Design the top plate of a six-armed drone's hub, 100 a year, covering a shell rim 396 mm across flats with 60 mm wide stubs reaching 227.5 mm from the centre at 0°, 60° and so on. From that centre, in mm, it takes two M5 screws per arm (210 out, ±13 across), M4 at (0, ±152) and (±132, ±76), 4.2 mm seats for pressed battery standoffs at (±70, ±110), and the same seats for M3 nuts at (±101, ±112), (±29, 182), (±61, 182), (111, ±32) and (±101, −90). Hands must reach plugs round a 124 mm board below the centre, an 80 × 17 plug block rises at (0, 131), a driver must reach screws below at (±19, −126), (118.6, −46.5) and (99.6, −79.5), each arm loads the plate with 770 N in its plane, and 5.2 kg of batteries land at 3 g.

The main load lies in the plate's own plane, so thin sheet is enough. At an arm's two screw holes 59 mm of width is left, so 1.5 mm of 6061-T6 sees 770 / (59 × 1.5) = 9 MPa. The batteries add 5.2 × 9.81 × 3 / 4 = 38 N at each standoff, and how far the sheet bends there is to be tested. The sheet is laser cut, which makes every opening in one pass and needs no tooling for 100 a year. Edges are then broken and the plate is black anodised.

The outline is 397 mm across flats with 61 mm stubs, so it overhangs the shell's rim by 0.5 mm and sheds water past it. Inside corners have a 16.5 mm radius.

A 172 mm round window lets a hand reach the plugs round the board. The plug block gets an 86 × 24 mm slot, 3 mm clear at each end and 3.5 mm along the long sides, which leaves room for a rubber edge trim. The four driver holes are 7 mm. Standoffs and nuts are pressed into 4.2 mm holes, because 1.5 mm is too thin for a useful M3 thread.

The model, in CadQuery:

```python
"""Deck."""

import math
import cadquery as cq

ARM_ANGLES = (60, 120, 180, 240, 300, 0)
LEG_ANGLES = (180, 0)
PIVOT_R = 248
CLEAR = {2.5: 2.9, 3: 3.4, 4: 4.5, 5: 5.5}
STANDOFF_D = 4.2
PLATE_T = 1.5
HUB_FLAT, STUB_R, STUB_HALF, STUB_BLEND = 195, 228, 27, 20
SHELL_FLARE = 3
DECK_WINDOW_R = 86
PACK_SLOT = (86, 24, 6)
DRIVER_D = 7
SPACERS = ((0, 152), (0, -152), (132, 76), (-132, 76), (132, -76), (-132, -76))
FORK_SCREWS = ((-38, 13), (-38, -13))
FAIRING_SCREW = (101, 112)
HINGE_X = 45
HINGE_Y = 182
HINGE_SCREW_X = 16
STAY_X = 101
STAY_Y = -90
TRAY_POSTS = [(x, y) for x in (-70, 70) for y in (-110, 110)]
PACK_PLUG_Y = 131
CONVERTER_R = 126
CONVERTER_ANGLES = (270, 330)
CONVERTER_EARS = ((0, -19), (0, 19))
GNSS_X = 111
STAND_SCREW_Y = 32


def turned(angle, x, y=0.0):
    """A point of an arm's frame in the hub's plan."""
    c, s = math.cos(math.radians(angle)), math.sin(math.radians(angle))
    return x * c - y * s, x * s + y * c


HUB_SCREWS = [turned(a, PIVOT_R + x, y) for a in ARM_ANGLES for x, y in FORK_SCREWS]
CONVERTER_POSTS = [turned(a, CONVERTER_R + x, y) for a in CONVERTER_ANGLES for x, y in CONVERTER_EARS]
FAIRING_SCREWS = [turned(a, FAIRING_SCREW[0], s * FAIRING_SCREW[1]) for a in LEG_ANGLES for s in (1, -1)]
HINGE_SCREWS = [(x + dx, HINGE_Y) for x in (-HINGE_X, HINGE_X) for dx in (-HINGE_SCREW_X, HINGE_SCREW_X)]
STAND_SCREWS, STAY_SCREWS = [(GNSS_X, s * STAND_SCREW_Y) for s in (-1, 1)], [(s * STAY_X, STAY_Y) for s in (-1, 1)]
DECK_NUTS = FAIRING_SCREWS + HINGE_SCREWS + STAND_SCREWS + STAY_SCREWS


def hub_plate(grow, reach, thickness):
    """The six-sided plan, grown beyond HUB_FLAT and STUB_HALF, with a stub out to reach at each corner."""
    half = STUB_HALF + grow
    root = (HUB_FLAT + grow - half / 2) / math.cos(math.radians(30))
    points = [turned(a, *p) for a in ARM_ANGLES for p in ((root, -half), (reach, -half), (reach, half), (root, half))]
    return (
        cq.Workplane("XY")
        .polyline(points)
        .close()
        .extrude(thickness)
        .edges("|Z")
        .filter(lambda e: math.hypot(e.Center().x, e.Center().y) < math.hypot(root, half) + 1)
        .fillet(STUB_BLEND - grow)
    )


deck = hub_plate(SHELL_FLARE + 0.5, STUB_R, PLATE_T)

# windows and holes
slot_length, slot_width, slot_corner = PACK_SLOT
pack_slot = (
    cq.Workplane("XY")
    .center(0, PACK_PLUG_Y)
    .rect(slot_length, slot_width)
    .extrude(PLATE_T)
    .edges("|Z")
    .fillet(slot_corner)
)
deck = deck.cut(cq.Workplane("XY").circle(DECK_WINDOW_R).extrude(PLATE_T)).cut(pack_slot)
for points, d in ((HUB_SCREWS, CLEAR[5]), (SPACERS, CLEAR[4]), (TRAY_POSTS + DECK_NUTS, STANDOFF_D), (CONVERTER_POSTS, DRIVER_D)):
    deck = deck.cut(cq.Workplane("XY").pushPoints(points).circle(d / 2).extrude(PLATE_T))

result = deck
```
